A temperature probe in a milling spindle's nose has three thin leads, which need a cover on their way to a duct in the flange, because coolant and chips hit this place constantly and the duct must stay dry. They lie in a slot 26 mm wide along the top of the nose, with a flat floor 74 mm from the spindle's axis; measured from the nose's front face, where another part closes the slot, the probe stands at 54 mm, the flange's face at 68.5 and the slot's end wall, with 4 mm corners, at 81, where the 7 mm duct opens 90 mm from the axis. The nose has three M3 threads for the cover, all left of the middle as seen from the front: two in the floor, 9 and 40 mm from the front face and 8 mm off the middle, and one in the end wall, 110 mm from the axis and 7 mm off the middle. The nose is 81 mm in radius and the flange 118, no load acts but spray and chips, and 300 covers are used a year.

The leads run along the nose and then climb the flange, so the strip is an L. It is milled in one piece from 6061-T6, since a joint at the bend would be one more place to leak, and anodised against coolant.

The foot is 6 mm thick, which brings its edges level with the round nose. A channel 6 mm wide and 4 deep in its underside leaves a 2 mm roof. It begins over the probe and rises inside the upright to 93 mm from the axis, so it covers the centre of the duct. Its round end suits the cutter.

At 25.8 mm wide, the strip leaves 0.1 mm on each side for the sealant it is bedded in. In length it needs play too: the slot measures 81 mm between its end wall and the part that closes it, and a strip drawn just as long wouldn't go in if it came out slightly long. So the foot's front end stops 0.2 mm short of that part, which makes the strip 80.8 mm long, and sealant fills the gap. Two M3 screws hold the foot and one the upright. They stand 7 to 8 mm off the middle, clear of the channel. The upright projects 3 mm ahead of the flange.

The model, in build123d:

```python
"""Cable strip. Angled cover over the cable of the bearing temperature probe.

Z is the spindle's axis and runs rearward, with the nose's front face at z = 37; X points up, out of the slot.
"""

from math import radians, tan
from build123d import *

class Holes:
    """Like holes round the axis, entered from the "front", the "rear" or the "rim"."""
    def __init__(self, way, r, z, angles, d, depth, thread=(), bore=(), aside=0, lean=0):
        self.way, self.r, self.z, self.angles, self.d, self.depth = way, r, z, angles, d, depth
        self.thread = thread  # diameter, pitch, depth
        self.bore = bore  # counterbore or spot face: diameter, depth
        self.aside = aside
        self.lean = lean  # away from the axis

    def _replace(self, **changes):
        fields = {"way": self.way, "r": self.r, "z": self.z, "angles": self.angles, "d": self.d, "depth": self.depth,
                  "thread": self.thread, "bore": self.bore, "aside": self.aside, "lean": self.lean}
        return Holes(**{**fields, **changes})


class Channel:
    """A ring groove in a face, by its middle radius."""
    def __init__(self, r, width, z, floor):
        self.r, self.width, self.z, self.floor = r, width, z, floor


def spaced(count, first=0):
    return tuple(first + k * 360 / count for k in range(count))


M3 = (3, 0.5)
M6 = (6, 1)
M8 = (8, 1.25)
M10 = (10, 1.5)
FLANGE_R = 118
NOSE_R = 81
NOSE_Z = 37
FLANGE_Z = 105.5
HOUSING_Z = 124
STRIP_W, STRIP_FLOOR, STRIP_T, STRIP_PROUD, STRIP_END, STRIP_TOP, STRIP_CORNER = 26, 74, 6, 3, 118, 117.5, 4
CHANNEL_W, CHANNEL_DEPTH, RISER_L = 6, 4, 7  # cable channel under the strip
PROBE_Z, PROBE_L, PROBE_SINK = 91, 12, 4  # sunk, so that its leads have room to bend
WATER_RING = Channel(62, 5, NOSE_Z, 55)
DUCT_R = 90
CROSS_Z = 112
CABLE_A = 0
WATER_IN_A = 36
WATER_OUT_A = 216
AIR_A = 60
WATER_A = (WATER_IN_A, WATER_OUT_A)
SMALL_PLUG = (*M6, 11)
LARGE_PLUG = (*M8, 10.5)
BOLT_R, BOLTS = 110, spaced(12, 15)  # 12 x M8 into the machine's head
NOSE_SCREW_R, NOSE_SCREWS = 95, (15, 50, *BOLTS[2:])
COVER_SCREW_R, COVER_SCREWS = 72, (15, 50, 100, 135, 165, 195, 225, 280, 315, 345)
JETS = (114, 184, 296)
NOSE_HOLES = {
    "bolt heads": Holes("front", BOLT_R, FLANGE_Z, BOLTS, 14, 19),
    "screws": Holes("front", NOSE_SCREW_R, FLANGE_Z, NOSE_SCREWS, 6.6, 19, bore=(11, 6.5)),
    "jacking threads": Holes("front", BOLT_R, FLANGE_Z, (30, 123, 210, 303), 8.5, 24, (*M10, 22)),
    "cover screws": Holes("front", COVER_SCREW_R, NOSE_Z, COVER_SCREWS, 5, 17, (*M6, 14)),
    "steadying eye": Holes("rim", FLANGE_R, 115, (90,), 6.8, 18, (*M8, 14)),
    # Blanked drillings for coolant jets, an option that isn't fitted
    "jet feeds": Holes("rim", FLANGE_R, 117, JETS, 6.8, 16, LARGE_PLUG),
    "jet outlets": Holes("front", 106, FLANGE_Z, JETS, 5, 13, SMALL_PLUG),
    # Blind seats for the optional sensors of vibration, growth and temperature
    "sensor, second bearing": Holes("rim", NOSE_R, 73, (15,), 5, 21, SMALL_PLUG),
    "sensor, spacer": Holes("rim", NOSE_R, 95, (16,), 5, 21, SMALL_PLUG),
    "sensor, underside": Holes("rim", NOSE_R, 86, (139,), 5, 21, SMALL_PLUG),
    "sensors, flange": Holes("rim", FLANGE_R, CROSS_Z, (23, 67.5), 5, 20, SMALL_PLUG),
    "water ring bleeds": Holes("rim", NOSE_R, 50, (75, 90), 6.8, 18, LARGE_PLUG),
    "water crossings": Holes("rim", FLANGE_R, CROSS_Z, WATER_A, 6.8, FLANGE_R - WATER_RING.r, LARGE_PLUG),
    "water": Holes("rear", DUCT_R, HOUSING_Z, WATER_A, 7, HOUSING_Z - CROSS_Z),
    "air crossing": Holes("rim", FLANGE_R, CROSS_Z, (AIR_A,), 5, 45, SMALL_PLUG),
    "air in": Holes("rear", DUCT_R, HOUSING_Z, (AIR_A,), 5, 14),
    "probe": Holes("rim", STRIP_FLOOR, PROBE_Z, (CABLE_A,), 4.1, PROBE_SINK + PROBE_L, bore=(10, PROBE_SINK + 1)),
    "probe cable": Holes("rear", DUCT_R, HOUSING_Z, (CABLE_A,), 7, 8),
    "strip, front": Holes("rim", STRIP_FLOOR, 46, (0,), 2.5, 6.5, (*M3, 5), aside=-8),
    "strip, middle": Holes("rim", STRIP_FLOOR, 77, (0,), 2.5, 6.5, (*M3, 5), aside=-8),
    "strip, upright": Holes("front", 110, STRIP_END, (0,), 2.5, 9, (*M3, 7.5), aside=-7)}
STRIP_HOLES = {
    "front": NOSE_HOLES["strip, front"]._replace(r=STRIP_FLOOR + STRIP_T, d=3.4, depth=7, thread=(), bore=(6, 3.2)),
    "middle": NOSE_HOLES["strip, middle"]._replace(r=STRIP_FLOOR + STRIP_T, d=3.4, depth=7, thread=(), bore=(6, 3.2)),
    "upright": NOSE_HOLES["strip, upright"]._replace(z=FLANGE_Z - STRIP_PROUD, d=3.4, depth=16, thread=(), bore=(6, 3.5))}


def places(holes, sink=0):
    """Each mouth of a pattern, with Z pointing out of the metal."""
    out = {"front": Rot(180, 0, 0), "rear": Rot(0, 0, 0), "rim": Rot(0, 90, 0)}[holes.way]
    return [Rot(0, 0, a) * Pos(holes.r, holes.aside, holes.z) * Rot(0, holes.lean, 0) * out * Pos(0, 0, -sink) for a in holes.angles]


def drill(patterns):
    """Cuts hole patterns in the part that is being built; blind holes end in the drill's point."""
    down = (Align.CENTER, Align.CENTER, Align.MAX)
    for holes in patterns.values():
        with BuildPart(mode=Mode.PRIVATE) as tool:
            Cylinder(holes.d / 2, holes.depth, align=down)
            with Locations((0, 0, -holes.depth)):
                Cone(0, holes.d / 2, holes.d / 2 * tan(radians(31)), align=down)
            for step in filter(None, (holes.thread, holes.bore)):
                Cylinder(step[0] / 2, step[-1], align=down)
        with Locations(*places(holes)):
            add(tool.part, mode=Mode.SUBTRACT)


upright_z = FLANGE_Z - STRIP_PROUD
with BuildPart() as part:
    with BuildSketch(Plane.YZ.offset(STRIP_FLOOR)) as plan:
        with Locations((0, STRIP_END)):  # it bears on the end wall, and has its play in length at the front
            Rectangle(STRIP_W - 0.2, STRIP_END - NOSE_Z - 0.2, align=(Align.CENTER, Align.MAX))
        fillet(plan.vertices().group_by(Axis.Y)[-1], STRIP_CORNER)
    extrude(amount=STRIP_TOP - STRIP_FLOOR)
    with Locations((STRIP_FLOOR + STRIP_T, 0, upright_z)):
        Box(STRIP_TOP, STRIP_W, upright_z, align=(Align.MIN, Align.CENTER, Align.MAX), mode=Mode.SUBTRACT)
    with BuildSketch(Plane.YZ.offset(STRIP_FLOOR)):
        with Locations((0, STRIP_END)):
            SlotCenterToCenter(2 * (STRIP_END - PROBE_Z), CHANNEL_W, rotation=90)
    extrude(amount=CHANNEL_DEPTH, mode=Mode.SUBTRACT)
    with BuildSketch(Plane.YZ.offset(STRIP_FLOOR)):
        with Locations((0, STRIP_END)):
            SlotOverall(2 * RISER_L, CHANNEL_W, rotation=90)
    extrude(amount=DUCT_R + CHANNEL_W / 2 - STRIP_FLOOR, mode=Mode.SUBTRACT)
    drill(STRIP_HOLES)

result = part.part
```
